A tray of electronics slides into a tubular hull. This disc is its front end and carries two cameras and a plug. Datum: hull axis; x starboard, y up, in mm.

- Hull bore: 148.
- Tie rods: four M4, at a radius of 61.5, at 45° and every 90°.
- Shelf behind it: two tabs 16 x 5, centred at (±24, 6.5).
- Cameras on the front: centred at (±39, -20), M3 screws from behind on a 20 square. Each has a plug of 12.4 x 6.5 pointing aft.
- Connector on the front: 34 x 16, centred at (0, 41), M3 screws 44 apart; its wires leave aft.
- Two guide pins, 10 across, fixed in the hull at a radius of 62.5, at 105° and 255°. They must turn the tray true and keep out one that is turned wrongly.
- Air and cables pass through.
- Two a year.

Everything here is a hole in a flat plate, so the disc is laser-cut from 5 mm acetal. It slides well in the bore and insulates.

It is 146 mm across, with 1 mm of room all round. The guide holes are 10.6 mm: tight enough to set the angle, with 5 mm of plastic left outside them. As the pins stand 150° apart on one side, no other position lets them in.

The shelf's slots are 16.4 x 5.4 mm, and the rods pass through 4.5 mm holes. Each camera's plug goes through a slot of 24 x 10 mm, which leaves material for its four 3.6 mm screw holes. The connector screws into heat-set brass inserts in two 4 mm holes, since a thread cut in 5 mm of plastic would wear.

The rest opens up for air and cables. A 34 mm square window lies behind the connector, two of 34 x 18 mm beside it, and one of 42 x 46 mm between the cameras.

The model, in CadQuery:

```python
"""Camera disc."""

import math
import cadquery as cq

SIDES = (-1, 1)  # port, starboard
CLEAR = {2.5: 2.9, 3: 3.4, 4: 4.5}
INSERT_D = {3: 4, 4: 5}
TRAY_D = 146
TRAY_T = 5
TRAY_PLAY = 0.4
TIE_R = 61.5
SHELF_Z = 4
SHELF_TAB = 16
FRONT_TAB_Y = 24
FIX_PITCH = 44  # between the connector's two screws
BOW_PLUG_Z = 41
GUIDE_R, GUIDE_ANGLES, GUIDE_HOLE = 62.5, (105, 255), 10.6  # for the two pins in the hull, which set the tray's angle and stop one that is turned wrongly
CAMERA_Y, CAMERA_Z, CAMERA_PITCH = 39, -20, 20  # two cameras: to each side, up, and the square of their screws
CAMERA_SLOT = (24, 10)


def polar(r, angle):
    return r * math.cos(math.radians(angle)), r * math.sin(math.radians(angle))


def corners(length, width):
    return [(a * length / 2, b * width / 2) for a in SIDES for b in SIDES]


GUIDES = [polar(GUIDE_R, a) for a in GUIDE_ANGLES]
TIES = [polar(TIE_R, 45 + 90 * k) for k in range(4)]
CAMERAS = [(s * CAMERA_Y, CAMERA_Z) for s in SIDES]
CAMERA_HOLES = [(y + a, z + b) for y, z in CAMERAS for a, b in corners(CAMERA_PITCH, CAMERA_PITCH)]
BOW_PLUG_HOLES = [(s * FIX_PITCH / 2, BOW_PLUG_Z) for s in SIDES]


def windows(points, length, width, radius):
    return (
        cq.Workplane("XY")
        .pushPoints(points)
        .rect(length, width)
        .extrude(TRAY_T)
        .edges("|Z")
        .fillet(radius)
    )


disc = (
    cq.Workplane("XY")
    .circle(TRAY_D / 2)
    .pushPoints([(s * FRONT_TAB_Y, SHELF_Z + TRAY_T / 2) for s in SIDES])
    .rect(SHELF_TAB + TRAY_PLAY, TRAY_T + TRAY_PLAY)
    .pushPoints(TIES)
    .circle(CLEAR[4] / 2)
    .pushPoints(BOW_PLUG_HOLES)
    .circle(INSERT_D[3] / 2)
    .pushPoints(GUIDES)
    .circle(GUIDE_HOLE / 2)
    .pushPoints(CAMERA_HOLES)
    .circle(1.8)
    .extrude(TRAY_T)
)

result = (
    disc
    .cut(windows([(0, 32)], 34, 34, 3))  # windows for the cables and the air
    .cut(windows([(s * 43, 24) for s in SIDES], 34, 18, 6))
    .cut(windows([(0, -26)], 42, 46, 8))
    .cut(windows(CAMERAS, *CAMERA_SLOT, 3))
)
```
